The fixed inner ring of a robot's ball-screw lift carries a 450 kg shelf and a tilting moment of 740 N m through one circuit of 20 mm balls, on a 230 mm pitch circle with 28 mm lead, whose centres travel from 6 to 90 mm above the frame's seat. It is centred on a 199.8 mm spigot just below that seat and held by eight M8 screws on a 176 mm circle; the nut round it has a 237 mm bore, a camera module needs 152 mm clear through the middle, and over the ring a cover comes down to 111 mm above the seat. A 6 mm stop lug sits on its rim, 97 mm up, with two M5 screws, and grease must reach the track from inside; it has to last a million lifts in dusty halls, and 3,000 are made a year.

One row of balls must carry weight and tilt, so the groove is a gothic arch of 10.15 mm radius that touches each ball on both flanks. I estimate 1,280 MPa at the worst ball, to be proved by a life test. That calls for a hard race on a tough core: 31CrMoV9, nitrided to 60 HRC and 0.5 mm deep. Nitriding needs no quench, which would pull so thin a ring out of round. Lapping finishes the track.

The ring is turned from thick-walled tube with a bore under 152 mm. Above the flange it is 223 mm outside and 194 mm inside, which leaves 7.8 mm of wall behind the groove. A 12 mm flange at the foot turns inward, so the screws sit inside the ring, and its bore is the 152 mm that the cameras need. A short skirt below it drops over the spigot.

Chamfers of 4.5 x 2.5 mm remove the feather edges where the track runs out. A narrow channel in the groove's floor, where no ball bears, spreads grease from a threaded M6 hole. A milled step seats the stop lug.

CAD program (CadQuery, mm):

```python
"""Lift screw. The fixed, inner ring of the ball screw. With four points of contact the one row of balls also bears the pod's tilting moment.

The track is packed with lithium grease, NLGI 2. A nipple under the centre cover feeds its channel.

Z is up and starts at the floor; the frame's seat lies at Z = 164."""

import math
import cadquery as cq

SEAT_Z = 164
SEAT_R = 100
LEAD = 28
RACE_R, RACE_GAP, BALL_D, GROOVE_R, CONTACT_ANGLE, FLANK_PLAY = 115, 3.5, 20, 10.15, 45, 0.005
GROOVE_SET = (GROOVE_R - BALL_D / 2 - FLANK_PLAY) * math.cos(math.radians(CONTACT_ANGLE))  # each flank's centre lies this far beyond the ball's, both ways
CHANNEL_R, CHANNEL_W, CHANNEL_ANGLE = 10.3, 6, 48  # a grease channel in each groove's floor, where no ball bears
TRACK_CHAMFER_W, TRACK_CHAMFER_H = 4.5, 2.5  # takes off the feather edge where a track runs out of an end face
SCREW_FOOT, SCREW_TOP, SCREW_FLANGE, SCREW_BORE, SCREW_HOLLOW, SCREW_BOLT_R = 158, 265, 12, 76, 97, 88
NUT_Z = 215
NUT_R = 138
FIRST_BALL = 11  # height of the track above the nut's foot, where it crosses +X
GREASE_ANGLE = 270
STOP_T = 6
STOP_SEAT, STOP_SEAT_X = 261, -91  # the step in the screw's rim on which the stop lug lies
CLEARANCE = {3: 3.4, 4: 4.5, 5: 5.5, 6: 6.6, 8: 9, 10: 11}  # ISO 273, medium
SIDES = (1, -1)


def polar(radius, degrees, centre=(0, 0)):
    return (centre[0] + radius * math.cos(math.radians(degrees)), centre[1] + radius * math.sin(math.radians(degrees)))


def bolt_circle(radius, count, first=0, centre=(0, 0)):
    return [polar(radius, first + 360 * k / count, centre) for k in range(count)]


def turned(profile):
    """A body of revolution about Z from its (radius, z) corners."""
    return cq.Workplane("XZ").polyline(profile).close().revolve(360, (0, 0), (0, 1))


def bores(points, diameter, z0, z1):
    """Upright cylinders to cut from a piece."""
    return cq.Workplane("XY", origin=(0, 0, min(z0, z1))).pushPoints(points).circle(diameter / 2).extrude(abs(z1 - z0))


SEAT_SCREWS = bolt_circle(SCREW_BOLT_R, 8, 22.5)
STOP_SCREWS = [polar(SCREW_HOLLOW + 5.5, 180 + side * 9) for side in SIDES]


def ball_track(radius, first, count):
    """Turns of a gothic-arch groove, from the height at which the lowest one crosses +X. A ball touches both of its flanks."""
    path = cq.Wire.makeHelix(LEAD, LEAD, radius)
    tip = radius + math.sqrt(GROOVE_R**2 - GROOVE_SET**2)
    crown = GROOVE_R - GROOVE_SET

    # the channel's sides spread from its floor until they meet the groove's flanks
    spread = math.tan(math.radians(CHANNEL_ANGLE / 2))
    reach = CHANNEL_W / 2 + GROOVE_SET
    a = 1 + spread**2
    b = CHANNEL_R - reach * spread
    c = CHANNEL_R**2 + reach**2 - GROOVE_R**2
    depth = (b - math.sqrt(b**2 - a * c)) / a
    floor = radius - CHANNEL_R
    mouth = CHANNEL_W / 2 + depth * spread

    turn = (
        cq.Workplane("XZ")
        .moveTo(tip, 0)
        .threePointArc((radius, crown), (floor + depth, mouth))
        .lineTo(floor, CHANNEL_W / 2)
        .lineTo(floor, -CHANNEL_W / 2)
        .lineTo(floor + depth, -mouth)
        .threePointArc((radius, -crown), (tip, 0))
        .close()
        .sweep(path, isFrenet=True)
    )
    return [turn.translate((0, 0, first + k * LEAD)) for k in range(count)]


SCREW_FIRST_TURN = NUT_Z + FIRST_BALL - 3 * LEAD


def grease_place(radius):
    """Level with the track, at the grease bore: Z runs outward, Y up."""
    return cq.Plane(
        origin=(*polar(radius, GREASE_ANGLE), NUT_Z + FIRST_BALL + LEAD * GREASE_ANGLE / 360),
        xDir=(*polar(1, GREASE_ANGLE + 90), 0),
        normal=(*polar(1, GREASE_ANGLE), 0),
    )


def screw_hollow():
    """The screw's inside, from its top down to the flange's bore."""
    flange = SEAT_Z + SCREW_FLANGE
    return [(SCREW_HOLLOW, SCREW_TOP), (SCREW_HOLLOW, flange + 1.5), (SCREW_HOLLOW - 1.5, flange), (SCREW_BORE, flange)]


def screw_land():
    """The screw's outside, from its top down to its foot."""
    outer = RACE_R - RACE_GAP
    return [(outer - TRACK_CHAMFER_W, SCREW_TOP), (outer, SCREW_TOP - TRACK_CHAMFER_H), (outer, SCREW_FOOT + TRACK_CHAMFER_H), (outer - TRACK_CHAMFER_W, SCREW_FOOT)]


screw = turned([(SCREW_BORE, SEAT_Z), (SEAT_R, SEAT_Z), (SEAT_R, SCREW_FOOT), *screw_land()[::-1], *screw_hollow()]).rotate((0, 0, 0), (0, 0, 1), 100)
screw = screw.cut(cq.Workplane("XY", origin=(-NUT_R, -NUT_R, STOP_SEAT)).box(NUT_R + STOP_SEAT_X, 2 * NUT_R, STOP_T, centered=False))
for turn in ball_track(RACE_R + GROOVE_SET, SCREW_FIRST_TURN, 5):
    screw = screw.cut(turn, clean=False)
screw = screw.cut(bores(SEAT_SCREWS, CLEARANCE[8], SEAT_Z - 1, SEAT_Z + SCREW_FLANGE + 1), clean=False)
screw = screw.cut(bores(STOP_SCREWS, 5, STOP_SEAT - 12, STOP_SEAT + 1), clean=False)
grease_bore = cq.Workplane(grease_place(SCREW_HOLLOW)).workplane(offset=-1).circle(3).extrude(BALL_D / 2 + 1)
screw = screw.cut(grease_bore, clean=False)

result = screw
```
